Five nylon straps close and open the fingers of a small robot hand, and this part swings them all from one servo. The servo turns it by two discs, 20.5 mm across, whose outer faces are 53 mm apart; each takes 2 mm screws in four holes, evenly spaced on a 14 mm circle, and a central screw or washer up to 6 mm across stands proud of each. The straps lie on a flat face 17.5 mm from the shaft axis, under a bar held by four M1.6 screws, 3.5 and 10.5 mm either side of the middle between the discs. The part swings from 66 to 111 degrees away from the fingers' direction, past a bracket that reaches 15 mm ahead of the axis and 10 mm to the side. At stall the straps pull 83 N together, and only one disc is driven. It is used indoors, and we need 500 a year.

The part bridges two discs and offers a flat face between them: a U of 1.5 mm aluminium 5052-H32, laser-cut and bent twice. The cheeks are 53.2 mm apart inside, so they slide over the discs. An open notch, 8 mm wide, lets them pass the central screws, which means the servo and its discs can be complete before the yoke goes on. Three screws hold each cheek.

From 20 mm at the discs the cheeks narrow to a 12 mm neck. At the open end of the swing that passes the side of the hand's bracket with about 2 mm to spare.

Since one disc drives, the web twists with about 0.78 N m at stall. Across the 10.2 mm left beside the hole that eases each bend, that is 3 × 775 / (10.2 × 1.5²) = 101 MPa, close to yield in shear. The web is tapped M1.6, so no nuts stand inside.

The part in CadQuery (millimetres):

```python
"""Yoke. The shaft is the z axis, the driven disc is toward +z and the face for the straps toward +x; the middle between the discs lies at z = 1."""

from math import cos, radians, sin, tan
import cadquery as cq

CASE_W = 20
CASE_SIDE = CASE_W / 2
DISC_CIRCLE = 14
DRIVE_FACE = 27.5
IDLER_FACE = -25.5
DISC_MIDDLE = (DRIVE_FACE + IDLER_FACE) / 2
SHEET, K_FACTOR = 1.5, 0.38  # every inside radius is one thickness
M2_CLEAR = 2.2
FIT = 0.1  # play of each cheek of a bracket on its case or disc, which the screws draw shut
DISC_SPAN = DRIVE_FACE - IDLER_FACE + 2 * FIT
FORK_TIP = -2.5
FORK_NOTCH = 8
YOKE_WEB, YOKE_NECK, YOKE_TAPER = 17.5, 12, (3, 8.5)
TIE_PITCH = 7
BAR_SCREWS = [DISC_MIDDLE + TIE_PITCH * (k - 1.5) for k in range(4)]
BEND_HOLE = 1.8


def channel(centre, inside, width, t):
    """The closed channel of a folded strip; the outline of the cheeks cuts the U from it."""
    outer = cq.Workplane().box(inside[0] + 2 * t, width, inside[1] + 2 * t).edges("|Y").fillet(2 * t)
    hollow = cq.Workplane().box(inside[0], width, inside[1]).edges("|Y").fillet(t)
    return outer.cut(hollow).translate(centre)


def bend_hole(origin, outward, inward, angle=90):
    """A hole in the middle of a bend, which eases it and gapes as it is folded. origin: where the bend begins on the inner face; outward: the way the plate runs on; inward: the side it bends to."""
    origin, outward, inward = cq.Vector(origin), cq.Vector(outward), cq.Vector(inward)
    way = outward * sin(radians(angle / 2)) - inward * cos(radians(angle / 2))
    middle = cq.Plane(origin + inward * SHEET, outward.cross(inward), way)
    gape = tan(BEND_HOLE / 2 / (SHEET * (1 + K_FACTOR)))
    sections = []
    for r in (0.6 * SHEET, 2.1 * SHEET):
        circle = cq.Wire.makeCircle(BEND_HOLE / 2, cq.Vector(0, 0, r), cq.Vector(0, 0, 1))
        stretch = cq.Matrix([[1, 0, 0, 0], [0, r * gape / (BEND_HOLE / 2), 0, 0], [0, 0, 1, 0]])
        sections.append(circle.transformGeometry(stretch))
    return cq.Workplane(obj=cq.Solid.makeLoft(sections).moved(middle.location))


def forked_cheek(outline, hole_angles, depth):
    """A cheek that slides over the centre screw of a disc. outline: its corners on the +y side."""
    notch = (
        cq.Workplane()
        .center(-FORK_NOTCH / 2, 0)
        .slot2D(2 * FORK_NOTCH, FORK_NOTCH)
        .extrude(depth, both=True)
    )
    holes = (
        cq.Workplane()
        .pushPoints([(DISC_CIRCLE / 2 * cos(radians(a)), DISC_CIRCLE / 2 * sin(radians(a))) for a in hole_angles])
        .circle(M2_CLEAR / 2)
        .extrude(depth, both=True)
    )
    return (
        cq.Workplane()
        .polyline(outline + [(x, -y) for x, y in reversed(outline)])
        .close()
        .extrude(depth, both=True)
        .cut(notch)
        .edges("|Z")
        .edges("<X")
        .fillet(-FORK_TIP - 0.1)
        .cut(holes)
    )


inner, span = YOKE_WEB - SHEET, DISC_SPAN
head, neck = YOKE_TAPER
outline = [(FORK_TIP, CASE_SIDE), (head, CASE_SIDE), (neck, YOKE_NECK / 2), (YOKE_WEB + 1, YOKE_NECK / 2)]
yoke = channel((0, 0, DISC_MIDDLE), (2 * inner, span), CASE_W, SHEET)
yoke = yoke.intersect(forked_cheek(outline, (-90, 0, 90), span))
for face, inward in ((DRIVE_FACE + FIT, -1), (IDLER_FACE - FIT, 1)):
    yoke = yoke.cut(bend_hole((inner - SHEET, 0, face), (1, 0, 0), (0, 0, inward)))
yoke = yoke.cut(
    cq.Workplane("YZ", origin=(inner, 0, 0))
    .pushPoints([(0, z) for z in BAR_SCREWS])  # tapped M1.6
    .circle(1.6 / 2)
    .extrude(SHEET)
)

result = yoke
```
